The bottom of our pool robot opens to empty its filter. Design the panel that closes it, lets water in and carries the bag. Datum: centre of the tub's underside, z up, y along the panel.

- Tub: recess 213 × 323 mm, corners R9.5, 2.5 deep; clear opening above it 207 × 318.
- Two sliding latches under the panel, on x 0, at y ±122 when shut, moving 8 mm inward. Each is 25 mm wide, ends 12 mm inward of its stem's centre, and has a stem 9.4 mm across.
- Bag: mouth 190 × 274 mm, fastened by a clip on each long side at z 15, whose barbed peg is 4.8 × 3 mm. It hangs over two hoops of 3 mm wire with legs at x ±82, y ±124.
- Two soft flaps, 130 × 44 mm, each held by three 3.5 mm screws 46 mm apart, 7 mm from one edge.
- The bag's roof is at z 73 in the middle.

Flow is 16 m³/h. Lifted out full, the panel briefly carries about 170 N of water, held only by the latches. Debris must stay in. 20,000 a year.

Inlets, bag rim and sockets all rise from one plate, so I mould it in one piece, in ASA for pool water and sun. The plate is 212 × 322 mm and 2.5 thick.

Two inlets of 24 × 122 mm pass 16 m³/h at 0.76 m/s. They are staggered, one toward each end. Each rises as a chimney to z 30, so debris settles round it and not on the opening, and the flap lies on its top. Three posts beside each chimney take the flap's screws.

A lip 190 × 272 mm, 2.4 thick and up to z 21, holds the bag's mouth and stiffens the plate where it spans between the latches. Each latch loads it with about 85 N; the sag of the long edges is to be tested. A slot in each long side of the lip takes a bag clip. Four sockets grip the hoops' legs. The latches' stems run in slots 9.8 mm wide, and ribs on the underside guide the latches.

The model, in FreeCAD:

```python
"""Lid. Its z is 15 more than the brief's: the tub's underside lies at FLOOR_Z."""

import math
import FreeCAD as App
import Part
from FreeCAD import Vector

DRAFT, PIN_DRAFT = 0.7, 0.55
WALL = 2.5
ROOT, SMALL_ROOT = 1.2, 0.8  # radii of inside corners: between walls, and where a neighbour runs close
PILOT = {2.9: 2.3, 3.5: 2.8, 4.2: 3.4}  # thread-forming screws
FLOOR_Z = 15
STRIP_PEGS = (-46, 0, 46)
SNAP_W = 4.8
SNAP_T = 3
LID_X, LID_Y, LID_TOP = 106, 161, FLOOR_Z + WALL
INLET, INLET_W, INLET_L, INLET_TOP, FLAP_PEG_X = (56, -54), 24, 122, 45, 35
BOLT_Y = 122
BOLT_TRAVEL = 8
BOLT_Z = 11.5
LIP_X, LIP_Y, LIP_TOP, CLIP_Z = 95, 136, 36, 30
HOOP_X = 82
HOOP_Y = 124
WIRE = 3
HOOP_FOOT = 18
SOCKET_TOP = 30


def slope(height, draft=DRAFT):
    return abs(height) * math.tan(math.radians(draft))


def outline(z, inset, w, h, r=0, x=0, y=0):
    """An anticlockwise rectangle about (x, y) with corner radius r, moved inward."""
    a, b = w / 2 - inset, h / 2 - inset
    signs = ((1, -1), (1, 1), (-1, 1), (-1, -1))
    if r == 0:
        points = [Vector(x + sx * a, y + sy * b, z) for sx, sy in signs]
        return Part.makePolygon(points + points[:1])
    r -= inset
    arcs = []
    for i, (sx, sy) in enumerate(signs):
        centre = Vector(x + sx * (a - r), y + sy * (b - r), z)
        angles = [math.radians(90 * i + t) for t in (-90, -45, 0)]
        arcs.append([centre + Vector(r * math.cos(t), r * math.sin(t), 0) for t in angles])
    edges = []
    for i in range(4):
        edges.append(Part.Arc(*arcs[i]).toShape())
        edges.append(Part.LineSegment(arcs[i][2], arcs[(i + 1) % 4][0]).toShape())
    return Part.Wire(edges)


def stack(rect, *levels):
    """A drafted or chamfered body through levels (z, inset) of one rectangle (w, h, r, x, y)."""
    return Part.makeLoft([outline(z, inset, *rect) for z, inset in levels], True, True)


def block(rect, root, tip, draft=DRAFT):
    """Has the outline at its tip and grows toward its root."""
    return stack(rect, (root, -slope(tip - root, draft)), (tip, 0))


def peg(x, y, root, tip, d, draft=DRAFT):
    """A boss or a cored hole, d across at its tip."""
    return Part.makeCone(d / 2 + slope(tip - root, draft), d / 2, abs(tip - root), Vector(x, y, root), Vector(0, 0, tip - root))


def cored(x, y, mouth, floor, d):
    """A blind hole, d across at its mouth, with just enough draft for its core pin."""
    return peg(x, y, mouth, floor, d - 2 * slope(floor - mouth, PIN_DRAFT), PIN_DRAFT)


def feet(part, where):
    """The edges in the plane of the lid's top whose centres lie where it says."""
    return [e for e in part.Edges if all(abs(v.Z - LID_TOP) < 0.01 for v in e.Vertexes) and where(e.CenterOfMass)]


def around(shape, count):
    return [shape.rotated(Vector(0, 0, 0), Vector(0, 0, 1), 360 * k / count) for k in range(count)]


def quarters(shape):
    return around(shape, 2) + around(shape.mirror(Vector(0, 0, 0), Vector(0, 1, 0)), 2)


def inlets(grow, root, tip):
    return around(block((INLET_W + 2 * grow, INLET_L + 2 * grow, 1 + grow, *INLET), root, tip, 1), 2)


def clip_holes():
    w, t = SNAP_W + 0.2, SNAP_T + 0.3
    return around(Part.makeBox(5, w, t, Vector(LIP_X - 4, -w / 2, CLIP_Z - t / 2)), 2)


lid = stack((2 * LID_X, 2 * LID_Y, 9), (FLOOR_Z - 1, 0.5), (FLOOR_Z, 0), (LID_TOP, 0.05))
lid = lid.cut(stack((2 * LID_X - 6, 2 * LID_Y - 6, 6), (FLOOR_Z - 1.2, -0.3), (FLOOR_Z, 0.4))).removeSplitter()
lid = lid.cut(block((30, 2 * LID_Y + 4), FLOOR_Z - 2, FLOOR_Z, 20)).removeSplitter()
lid = lid.fuse(quarters(peg(LID_X - 8, LID_Y - 8, FLOOR_Z, FLOOR_Z - 1.5, 3, 25))).removeSplitter()

# lip for the bag, sockets for its supports
lip = stack((2 * LIP_X, 2 * LIP_Y, 3), (LID_TOP - 0.5, 0), (LIP_TOP, 0.2))
lip = lip.cut(block((2 * LIP_X - 4.8, 2 * LIP_Y - 4.8, 1.6), LIP_TOP + 1, LID_TOP - 1))
lid = lid.fuse(lip).removeSplitter()
lid = lid.fuse(quarters(peg(HOOP_X, HOOP_Y, LID_TOP - 0.5, SOCKET_TOP, 7.5))).removeSplitter()
lid = lid.cut(quarters(cored(HOOP_X, HOOP_Y, SOCKET_TOP, HOOP_FOOT, WIRE + 0.15)) + clip_holes()).removeSplitter()

# two staggered inlets, with posts for their flaps
lid = lid.fuse(inlets(2.2, LID_TOP - 0.5, INLET_TOP)).removeSplitter()
lid = lid.makeFillet(ROOT, feet(lid, lambda p: abs(p.x) < LIP_X + 1 and abs(p.y) < LIP_Y + 1))
posts = [(FLAP_PEG_X, INLET[1] + y) for y in STRIP_PEGS]
rack = block((1.6, 2 * STRIP_PEGS[-1], 0, FLAP_PEG_X, INLET[1]), LID_TOP - 0.5, INLET_TOP)
rack = rack.fuse([peg(x, y, LID_TOP - 0.5, INLET_TOP, 7.2) for x, y in posts]).removeSplitter()
# upright corners between the web and its posts
corners = [e for e in rack.Edges if e.BoundBox.ZLength > 20 and abs(e.CenterOfMass.x - FLAP_PEG_X) < 2]
rack = rack.makeFillet(ROOT, corners)
lid = lid.fuse(around(rack, 2)).removeSplitter()
lid = lid.makeFillet(SMALL_ROOT, feet(lid, lambda p: abs(abs(p.x) - FLAP_PEG_X) < 4.5))
pilots = [p for x, y in posts for p in around(cored(x, y, INLET_TOP, LID_TOP + 1, PILOT[3.5]), 2)]
lid = lid.cut(inlets(0, FLOOR_Z - 1, INLET_TOP + 1) + pilots).removeSplitter()

# guides, end ribs and slot of each latch
guides = [p for y in (-4, 11, 26) for p in quarters(block((1.8, 6, 0, 13.7, BOLT_Y + y), FLOOR_Z + 0.2, BOLT_Z + 0.5, 2))]
lid = lid.fuse(guides).removeSplitter()
lid = lid.fuse(quarters(block((1.4, 9, 0, 5, BOLT_Y - BOLT_TRAVEL - 17), FLOOR_Z + 0.2, BOLT_Z + 1, 3))).removeSplitter()
r, y0, y1 = 9.8 / 2, BOLT_Y - BOLT_TRAVEL, BOLT_Y
slot = Part.Wire([
    Part.LineSegment(Vector(r, y0, FLOOR_Z), Vector(r, y1, FLOOR_Z)).toShape(),
    Part.Arc(Vector(r, y1, FLOOR_Z), Vector(0, y1 + r, FLOOR_Z), Vector(-r, y1, FLOOR_Z)).toShape(),
    Part.LineSegment(Vector(-r, y1, FLOOR_Z), Vector(-r, y0, FLOOR_Z)).toShape(),
    Part.Arc(Vector(-r, y0, FLOOR_Z), Vector(0, y0 - r, FLOOR_Z), Vector(r, y0, FLOOR_Z)).toShape(),
])
lid = lid.cut(around(Part.Face(slot).extrude(Vector(0, 0, WALL)), 2)).removeSplitter()

result = lid
Part.show(result)
```
